This piece closes the underside of a ball launcher's domed stand and holds up the inner ends of its three legs; heights are from the table, and nothing may hang below 2 mm. The stand's opening is 151 mm across, with free room up to 12 mm between the legs, which run in 120° apart, 23.5 mm wide, their undersides at 4 mm; on each leg's centreline, 29 mm from the middle, the leg, which is hollow below 25 mm, has a pocket going up to a ceiling at 37 mm, 10 mm across there and wider downward by 1° a side; the ceiling is 2 mm thick with a 3.3 mm hole, and above it the stand has a boss with a 2.3 mm pilot, 11.5 mm deep, for ST2.9 screws. When someone leans on the machine each leg's inner end presses down with about 90 N, and 20,000 covers are needed a year.

The 90 N arrives at 37 mm, far above the plate, so the cover has to reach up to it. I mould it in ABS as a 2 mm disc, 150 mm across, with three hollow pillars.

Each pillar is 9.4 mm at its top, for the 10 mm pocket, and ends under the pocket's ceiling. The screw goes up inside it and bears on a 2 mm floor at the top. The leg's end is thus clamped between pillar and boss, and its push goes through that floor into the screw's head, not through the disc. A 13 mm screw passes 4 mm of plastic and has 9 mm left for the boss.

The pillars have 1.6 mm walls at the top and 1° of draft, inside and out. Between the legs, three arc-shaped ribs, 5 mm high, stiffen the disc; they end at 9 mm, under the 12 mm limit.

CAD program (CadQuery, mm):

```python
"""Stand cover."""

from math import cos, radians, sin, tan
import cadquery as cq

WALL = 2
DRAFT = 1
CLEAR = 3.3
WELL, WELL_WALL = 6.2, 1.6  # a screw's well at its floor
FOOT_H = 2
COVER_R, COVER_SCREW_AT, COVER_RIB_AT = 75, 29, 56
TURRET_TOP = 39  # on the leg's root, where the cover's screw clamps it
COVER_SEAT = TURRET_TOP - WALL
COVER_TOP = FOOT_H + WALL


def polar(radius, *angles):
    return [(radius * cos(radians(a)), radius * sin(radians(a))) for a in angles]


COVER_SCREWS = polar(COVER_SCREW_AT, -90, 30, 150)


def pins(points, d, root, tip):
    """Round bosses, or cores of holes, up along Z: d across at the tip and wider toward the root."""
    height = tip - root
    cone = cq.Solid.makeCone(d / 2 + height * tan(radians(DRAFT)), d / 2, height)
    return (
        cq.Workplane("XY", origin=(0, 0, root))
        .pushPoints(points)
        .eachpoint(lambda loc: cone.moved(loc), True)
    )


def sector(inner, outer, angle, root, height):
    """A piece of a ring about +Y, narrower toward its tip."""
    inset, reach = height * tan(radians(DRAFT)), 2 * outer
    half_width = reach * tan(radians(angle / 2))
    ring = (
        cq.Workplane("XZ")
        .polyline([
            (inner, root),
            (outer, root),
            (outer - inset, root + height),
            (inner + inset, root + height),
        ])
        .close()
        .revolve(360, (0, 0, 0), (0, 1, 0))
    )
    wedge = (
        cq.Workplane("XY", origin=(0, 0, root))
        .polyline([(0, 0), (half_width, reach), (-half_width, reach)])
        .close()
        .extrude(height, taper=DRAFT)
    )
    return ring.intersect(wedge)


def make_stand_cover():
    cover = cq.Workplane("XY", origin=(0, 0, FOOT_H)).circle(COVER_R).extrude(WALL)

    # ribs between the legs
    rib = sector(COVER_RIB_AT, COVER_RIB_AT + 1.2, 80, COVER_TOP, 5)
    for angle in (0, 120, 240):
        cover = cover.union(rib.rotate((0, 0, 0), (0, 0, 1), angle))

    # hollow pillars with a screw in their floors, open at the bottom
    cover = cover.union(pins(COVER_SCREWS, WELL + 2 * WELL_WALL, FOOT_H + WALL / 2, COVER_SEAT))
    cover = cover.cut(pins(COVER_SCREWS, WELL, FOOT_H - 1, COVER_SEAT - WALL))
    screw_holes = (
        cq.Workplane("XY", origin=(0, 0, FOOT_H))
        .pushPoints(COVER_SCREWS)
        .circle(CLEAR / 2)
        .extrude(COVER_SEAT - FOOT_H)
    )
    return cover.cut(screw_holes)


result = make_stand_cover()
```
